This part of a hand-held potato ricer carries the cup and joins the hinge at the nose to the rear handle. Datum: the cup's axis and underside; x runs to the nose, z up.

- Cup: 85 mm outside up to z 46, flaring to 91 mm at z 57. It hangs by a rolled rim, whose lowest circle is 96 mm across at z 57.2, and lifts out upward.
- Lever: 21 mm wide at its ears, on a 4 mm cross pin at x 59, z 64.5. It must turn freely.
- Open stop: the lever's nose must be stopped at about x 48.5, z 46, where it moves toward the cup.
- Handle: a slot 4.76 mm wide slips on from behind, between x −55 and −68, z 31 to 50. A laser seam through each of its cheeks then welds it to this part.
- Loads: 670 N up at the pin, 920 N down round the rim, 250 N up on the handle at x −156.
- Hot food, dishwasher. 100,000 a year.

The load has to pass round an open cup, so two arms carry it in torsion. I make them one 26 mm high band of 2.28 mm quarter-hard 304, as torsion stress falls with the square of the thickness. At this volume a progressive die can pierce, trim and fold the whole part from one strip.

The band's flat upper edge lies under the rim's lowest circle. Its cone stays 0.4 mm clear of the cup at the bottom and more above, so the cup can't wedge.

At the nose the band runs into a fork, 27 mm wide outside and 22.4 mm inside, which leaves the lever 0.7 mm a side. A 16 mm wide lug, bent up from the fork's floor, stops the nose. A relief separates floor and band, so that each can bend.

At the rear the ends lie face to face, 0.1 mm apart. Together they are 4.66 mm thick and fill the handle's slot with 0.05 mm a side.

The part in CadQuery (millimetres):

```python
"""Ring frame."""

from math import cos, radians, sin, tan
import cadquery as cq

CORNER = 2.5  # of the cut outlines
CUP_R = 42.5
FLARE_Z, FLARE_R, FLARE_ANGLE = 46, 23, 37  # the bore is straight up to the flare
CURL_R = 1.2
CUP_T = 0.76
FRAME_T = 2.28  # a heavy gauge, as the band's two arms carry the squeeze into the handle in torsion
BAND_Z0, TAPER, BAND_PLAY, BAND_BEND = 31, 8.5, 0.4, 3
BAND_Z1 = FLARE_Z + (FLARE_R - CURL_R) * sin(radians(FLARE_ANGLE)) - CURL_R - CUP_T
RIB_Z, RIB_R, RIB_H, RIB_ARC, RIB_BLEND = 43, 5, 1.3, 100, 2
FORK_W, FORK_Z, FORK_CORNER, FORK_ENDS = 27, 29.5, 5, (51, 67.5)
FORK_SLOPE = 2.5  # the floor rises toward the nose, so that the two arms lie apart in the blank
FORK_FLOOR = cq.Location((FORK_ENDS[0], 0, FORK_Z), (0, 1, 0), -FORK_SLOPE)
HINGE_X, HINGE_Z, EAR_R = 59, 64.5, 7.5
NOTCH_X, NOTCH_W, NOTCH_Z, NOTCH_R = 48, 6, 37, 1.5  # relief between the band and the fork's floor
LUG_W, LUG_ROOT, LUG_L, LUG_ANGLE, LUG_BEND = 16, 1.6, 20, 100, 2.3  # the open lever's nose stops on this lug of the fork's floor
TAB_X, TAB_BEND, TAB_GAP = -68, 2.5, 0.1  # the band's ends lie face to face in the handle
TAB_RUN = 25  # the band runs straight toward them over its last degrees
HANDLE_ROOT = -55
HANDLE_TOP = 52.5
HANDLE_SLOPE = 7.5
HINGE_PIN_D = 4
PIN_PLAY = 0.3
HINGE_HOLE = HINGE_PIN_D + PIN_PLAY


def band_r(z, inset=0):
    """The radius of the band's outside, or with an inset its inside."""
    return CUP_R + BAND_PLAY + (z - BAND_Z0) * tan(radians(TAPER)) + (FRAME_T - inset) / cos(radians(TAPER))


def band_rib(inset):
    """A curved rod with ball ends, whose crest stands out of one side of the band."""
    r, path_r = RIB_R - inset, band_r(RIB_Z) + RIB_H - RIB_R
    rod = cq.Workplane("XZ").moveTo(-path_r, RIB_Z).circle(r).revolve(RIB_ARC, (0, 0), (0, 1))
    # the balls' poles lie on the crest
    ball = cq.Workplane(cq.Plane((-path_r, 0, RIB_Z), (0, -1, 0), (1, 0, 0))).sphere(r)
    balls = ball.add(ball.rotate((0, 0, 0), (0, 0, 1), RIB_ARC))
    return rod.union(balls).rotate((0, 0, 0), (0, 0, 1), 90 - RIB_ARC / 2)


def frame_form(inset, ribs):
    """The solid that ring, fork and tabs enclose: their outside, or with an inset their inside."""
    low, high = FORK_Z - 5 + inset, HINGE_Z + EAR_R + 3 + inset
    r, run = band_r(high, inset), radians(TAB_RUN)
    form = (
        cq.Workplane("XY", origin=(0, 0, high))
        .moveTo(-r * cos(run), -r * sin(run))
        .threePointArc((r, 0), (-r * cos(run), r * sin(run)))
        .lineTo(-r / cos(run), 0)
        .close()
        .extrude(low - high, taper=TAPER)
    )
    for length, width, bend in ((FORK_ENDS[1] + 5, FORK_W, BAND_BEND), (TAB_X - 5, TAB_GAP + 2 * FRAME_T, TAB_BEND)):
        arm = (
            cq.Workplane("XY", origin=(length / 2, 0, low))
            .rect(abs(length) + inset, width - 2 * inset)
            .extrude(high - low)
        )
        joint = cq.selectors.BoxSelector((length / 2, -width, low + 1), (0.9 * length, width, high - 1))
        form = form.union(arm).edges(joint).fillet(bend + inset)

    # the fork's floor
    w, h, corner = FORK_W / 2 - inset, FORK_CORNER + 2, FORK_CORNER - inset
    mid = corner * (1 - cos(radians(45)))
    floor = (
        cq.Workplane(cq.Plane(FORK_FLOOR * cq.Location((-2 - inset, 0, 0)) * cq.Plane.named("YZ").location))
        .moveTo(-FORK_W, -h)
        .lineTo(FORK_W, -h)
        .lineTo(FORK_W, h)
        .lineTo(w, h)
        .lineTo(w, inset + corner)
        .threePointArc((w - mid, inset + mid), (w - corner, inset))
        .lineTo(corner - w, inset)
        .threePointArc((mid - w, inset + mid), (-w, inset + corner))
        .lineTo(-w, h)
        .lineTo(-FORK_W, h)
        .close()
        .extrude(CUP_R)
    )
    form = form.cut(floor)

    if ribs:
        rib = band_rib(inset)
        both_ribs = rib.add(rib.rotate((0, 0, 0), (0, 0, 1), 180))
        around = cq.selectors.BoxSelector(
            (-2 * CUP_R, -2 * CUP_R, RIB_Z - RIB_R), (2 * CUP_R, 2 * CUP_R, RIB_Z + RIB_R), boundingbox=True
        )
        form = (
            form.union(both_ribs)
            .edges(around)
            .filter(lambda e: e.geomType() != "CIRCLE" or e.radius() > 2 * RIB_R)  # not between rod and ball
            .fillet(RIB_BLEND + inset)
        )
    return form


def handle_edge(x):
    """The point of the handle's sloping upper edge at x."""
    return x, HANDLE_TOP - (HANDLE_ROOT - x) * tan(radians(HANDLE_SLOPE))


def lug_point(r, angle, run=0):
    """A point of the lug's bend at radius r, or with a run one of the straight beyond it."""
    a = radians(angle)
    return -LUG_ROOT - r * sin(a) - run * cos(a), FRAME_T + LUG_BEND - r * cos(a) + run * sin(a)


FORK_FRONT = [(FORK_ENDS[1], FORK_Z + FORK_CORNER + 2, CORNER), (HINGE_X + EAR_R, HINGE_Z + EAR_R, EAR_R - 0.2)]
FORK_TOP = [(HINGE_X - EAR_R, HINGE_Z + EAR_R, EAR_R - 0.2), (HINGE_X - EAR_R, BAND_Z1, NOTCH_R)]
TAB = [(HANDLE_ROOT, BAND_Z1, CORNER), (*handle_edge(TAB_X), CORNER), (TAB_X, BAND_Z0, CORNER)]
NOTCH = [(NOTCH_X - NOTCH_W / 2, BAND_Z0, NOTCH_R), (NOTCH_X, NOTCH_Z, CORNER), (FORK_ENDS[0], FORK_Z + 3.5, NOTCH_R)]
ribs = True

outline = [*FORK_FRONT, *FORK_TOP, *TAB, *NOTCH, *[(x, 0, CORNER) for x in FORK_ENDS]]
profile = cq.Sketch().polygon([(x, z) for x, z, _ in [*outline, outline[0]]])
for x, z, r in outline:
    profile = profile.vertices(cq.selectors.NearestToPointSelector((x, z, 0))).fillet(r).reset()
profile = profile.push([(HINGE_X, HINGE_Z)]).circle(HINGE_HOLE / 2, mode="s").reset()

frame = (
    frame_form(0, ribs)
    .cut(frame_form(FRAME_T, ribs))
    .intersect(cq.Workplane("XZ").placeSketch(profile).extrude(2 * CUP_R, both=True))
)

# the lug
outer_bend = LUG_BEND + FRAME_T
lug = (
    cq.Workplane(cq.Plane(FORK_FLOOR * cq.Plane.named("XZ").location))
    .moveTo(CORNER, FRAME_T)
    .lineTo(-LUG_ROOT, FRAME_T)
    .threePointArc(lug_point(LUG_BEND, LUG_ANGLE / 2), lug_point(LUG_BEND, LUG_ANGLE))
    .lineTo(*lug_point(LUG_BEND, LUG_ANGLE, LUG_L))
    .lineTo(*lug_point(outer_bend, LUG_ANGLE, LUG_L))
    .lineTo(*lug_point(outer_bend, LUG_ANGLE))
    .threePointArc(lug_point(outer_bend, LUG_ANGLE / 2), (-LUG_ROOT, 0))
    .lineTo(CORNER, 0)
    .close()
    .extrude(LUG_W / 2, both=True)
)
lug = lug.faces(">Z").edges("not |Y").fillet(CORNER)
root = cq.selectors.BoxSelector(
    (FORK_ENDS[0] - 0.1, -LUG_W / 2 - 0.1, FORK_Z), (FORK_ENDS[0] + 0.1, LUG_W / 2 + 0.1, FORK_Z + FRAME_T)
)
frame = frame.union(lug).edges("|Z").edges(root).fillet(NOTCH_R)

result = frame
```
